Please design the front right corner upright of a welded outdoor cabinet. It also carries the control door.

Datum is the upright's foot, on the centre line of its front face. It stands on the skid. Its top gets a 6.35 cap that must finish 1860 above the foot. The sills and heads that butt against it are 63.5 wide and must come flush.

The door weighs about 11 kg and hangs on two surface hinges. Each has two M6 screws, 11 left of the centre line, at heights of 1042.6 and 1086.6, and of 1658.6 and 1702.6. The screws go into a tapped bar, 25.4 wide, that lies against the inside of the front wall and has to be fixed there before the frame is closed.

In a crane lift the post may carry 7 kN upward. 100 a year, painted. The post is welded shut at both ends; after painting, its vent is closed with a barbed plug for a 10 mm hole.

Flush joints with 63.5 wide members call for a 63.5 square tube. With a 3 mm wall it has about 700 mm² of steel, so a 7 kN lift stresses it to some 10 MPa. The wall is there for welding and stiffness, not for strength.

It is S235, sawn to 1853.65, which leaves room for the cap.

Three millimetres hold only three turns of an M6 thread, so the hinge screws pass through 7 mm clearance holes into the bar behind. The clearance also takes up small errors in the bar's place. Two 10 mm holes on the same line, at heights of 1064.6 and 1680.6, are for plug welds that fix the bar from outside. They lie midway between each hinge's screws, so the hinges cover them.

A 10 mm vent sits on the centre line, 41 below the top. All holes are in the front face and are drilled in one setting.

The model, in CadQuery:

```python
"""Hinge post. The origin is the middle of the tube: the foot lies at z = -926.825 and the front face at y = -31.75."""

import cadquery as cq

WIDTH = 1600
HEIGHT = 2000
HALF = WIDTH / 2
COARSE = {5: 5.8, 6: 7, 8: 10}  # ISO 273 clearance holes, coarse series
SKID_H = 140
POST = 63.5
RAIL = 50.8
HEAD_H = 95.25
TUBE_WALL = 3
TUBE_R = 6
CAP_T = 6.35
POST_L = HEIGHT - CAP_T - SKID_H
POST_Z = SKID_H + POST_L / 2
VENT_D, VENT_Z = 10, 1953
INNER = HALF - POST
HEAD_LOW = HEIGHT - HEAD_H
FRONT_RAIL_Z = 1095
PLUG_WELD_D = 10
UPPER_FRONT = (INNER - RAIL / 2, HEAD_LOW - FRONT_RAIL_Z - RAIL / 2, 3, 1)
UPPER_FRONT_Z = HEAD_LOW - UPPER_FRONT[1] / 2
LEAF_GAP = 2.5
HINGE_HOLE = 22
DOOR_AXIS_X, DOOR_HINGE_V = INNER - LEAF_GAP / 2, 308

DOOR_HINGE_SCREW_V = [side * DOOR_HINGE_V + v for side in (-1, 1) for v in (-HINGE_HOLE, HINGE_HOLE)]


def tube(w, h, length, wall=TUBE_WALL, r=TUBE_R):
    """Hollow section along z, about its middle."""
    bore = cq.Workplane("XY").box(w - 2 * wall, h - 2 * wall, length).edges("|Z").fillet(r - wall)
    return cq.Workplane("XY").box(w, h, length).edges("|Z").fillet(r).cut(bore)


def post(screws, plug_welds):
    face = cq.Workplane("XZ", origin=(0, -POST / 2, 0))
    return (
        tube(POST, POST, POST_L)
        .copyWorkplane(face)
        .pushPoints([(0, VENT_Z - POST_Z)])
        .circle(VENT_D / 2)
        .cutBlind(-TUBE_WALL)
        .copyWorkplane(face)
        .pushPoints(screws)
        .circle(COARSE[6] / 2)
        .cutBlind(-TUBE_WALL)
        .copyWorkplane(face)
        .pushPoints(plug_welds)
        .circle(PLUG_WELD_D / 2)
        .cutBlind(-TUBE_WALL)
    )


u, middle = DOOR_AXIS_X + HINGE_HOLE - INNER - POST / 2, UPPER_FRONT_Z - POST_Z

result = post([(u, middle + v) for v in DOOR_HINGE_SCREW_V], [(u, middle + v) for v in (-DOOR_HINGE_V, DOOR_HINGE_V)])
```
